The landing legs of a spraying drone hang from hollow frame rails, on long bolts that pass right through. Something must keep each bolt from squeezing the rail flat.

- Rail: aluminium box section, 63.0 mm high where the bolts pass, with top and bottom walls 4.75 mm thick.
- A flat plate lies on the rail and another under it; each has a 6.6 mm hole for the bolt.
- Bolt: M6, stainless steel, tightened to about 8 kN.
- The rail's holes can be drilled to suit, up to 11 mm. Power leads run close beside.
- The part goes in from outside, after the rail is coated.
- Rain and spray mix reach it.
- 2,000 a year.

The bolt's 8 kN has to run from plate to plate without loading the rail's thin sides. A plain tube round the bolt does that, if it is as long as the rail is high.

I take stock inch tube of 6061-T6, 9.525 mm outside with a 1.6 mm wall. Its bore of 6.3 mm passes an M6 bolt with little play. The section is π/4 × (9.525² − 6.325²) = 40 mm², so 8 kN gives 200 MPa, below the alloy's yield of about 276 MPa. The tube slides through a 9.6 mm hole in both walls, inside the 11 mm allowed. These holes must be plugged while the rail is coated: the play is only 0.075 mm, and a film of 0.04 mm on their walls would use it up.

Length is the one size that matters. Each piece is sawn, then faced to 63.0 mm, so that both plates bear on rail and sleeve together. For this the rail's faces under the plates must be masked from the coating too: 0.04 mm on each would make the rail 63.08 mm high, and the plates would squeeze it before they reached the sleeve. It needs no other feature, and the same aluminium as the rail avoids a galvanic pair between those two. The stainless bolt still makes one with the sleeve once spray mix gets in, so its shank is greased before it goes in.

The part in build123d (millimetres):

```python
"""Rail sleeve."""

from functools import cache
from build123d import *

DOWN = (0, 0, -1)
FORE = (1, 0, 0)
LEFT = (0, 1, 0)
RIGHT = (0, -1, 0)
RAIL_SEAT = 63
RAIL_SLEEVE = (9.525, 1.6, 9.6)


def turned(profile, about=Axis.Z, mode=Mode.ADD):
    """Revolves a profile of (diameter, position along the axis)."""
    section = Plane(about.position, x_dir=LEFT if about.direction.X else FORE, z_dir=DOWN if about.direction.X else RIGHT)
    revolve(section * Face(Wire.make_polygon([(d / 2, z) for d, z in profile])), axis=about, mode=mode)


def ring(outer, inner, low, high, edge=0.0):
    """The profile of a ring or a rod, with its edges broken."""
    if not edge:
        return [(inner, low), (outer, low), (outer, high), (inner, high)]
    return [(inner, low), (outer - 2 * edge, low), (outer, low + edge), (outer, high - edge), (outer - 2 * edge, high), (inner, high)]


@cache
def sleeve(outside, bore, length, edge=0.0):
    with BuildPart() as part:
        turned(ring(outside, bore, 0, length, edge))
    return part.part


tube = RAIL_SLEEVE
length = RAIL_SEAT

result = sleeve(tube[0], tube[0] - 2 * tube[1], length)
```
